The front of a robot's face needs a flat, glossy white frame round its display, 40 a year. It lies in a recess of the face, 152 x 215 mm and 2 mm deep, with top and chin crowned to a radius of 152 mm and corners rounded to 38 mm; a rubber ring 3 mm wide fills the recess's edge all round. Behind it the face has an opening of 127 x 161 mm for the display, with corners rounded to 2.5 mm, on the same centre, and the cut edge of that opening shouldn't show. A camera looks out 92 mm above the centre, through a separate black window 20 mm wide whose round top is centred on the lens and whose straight tail runs down to the display. The mask carries no load, but people will wipe it.

White acrylic sheet is glossy as bought and wipes clean, and a laser cuts the whole outline without a tool. At 2 mm it lies flush in its recess, where it is glued.

The outline is 146 x 209 mm, which leaves the 3 mm for the rubber ring. The display opening is 126 x 160 mm, half a millimetre smaller each side than the opening behind, so it hides that edge. The camera's slot is 20.2 mm wide and runs straight into the display opening. A closed hole would have needed a strip of acrylic where the black window's tail has to lie.

The price is a bridge only 2.4 mm high above the camera. The mask must be handled with care until the glue holds it; after that the recess supports it.

The model, in build123d:

```python
"""Face mask."""

from build123d import *

BOTH = (1, -1)
MASK = (146, 209, 149, 35)
MASK_T = 2
DISPLAY_W = 126
DISPLAY_H = 160
CAMERA_UP = 92
CAMERA_WINDOW_D = 20


def visor(width, height, crown, corner, inset=0.0, depth=0.0):
    """Straight sides under a crowned top and chin."""
    with BuildSketch(Plane.XY.offset(-depth)) as outline:
        Rectangle(width - 2 * inset, 2 * height)
        for side in BOTH:
            with Locations((0, side * (height / 2 - crown))):
                Circle(crown - inset, mode=Mode.INTERSECT)
        fillet(outline.vertices(), corner - inset)
    return outline.sketch


with BuildPart() as mask:
    with BuildSketch():
        add(visor(*MASK))
        RectangleRounded(DISPLAY_W, DISPLAY_H, 2, mode=Mode.SUBTRACT)
        with Locations((0, CAMERA_UP - CAMERA_WINDOW_D / 2)):
            SlotCenterToCenter(CAMERA_WINDOW_D, CAMERA_WINDOW_D + 0.2, rotation=90, mode=Mode.SUBTRACT)
    extrude(amount=-MASK_T)

result = mask.part
```
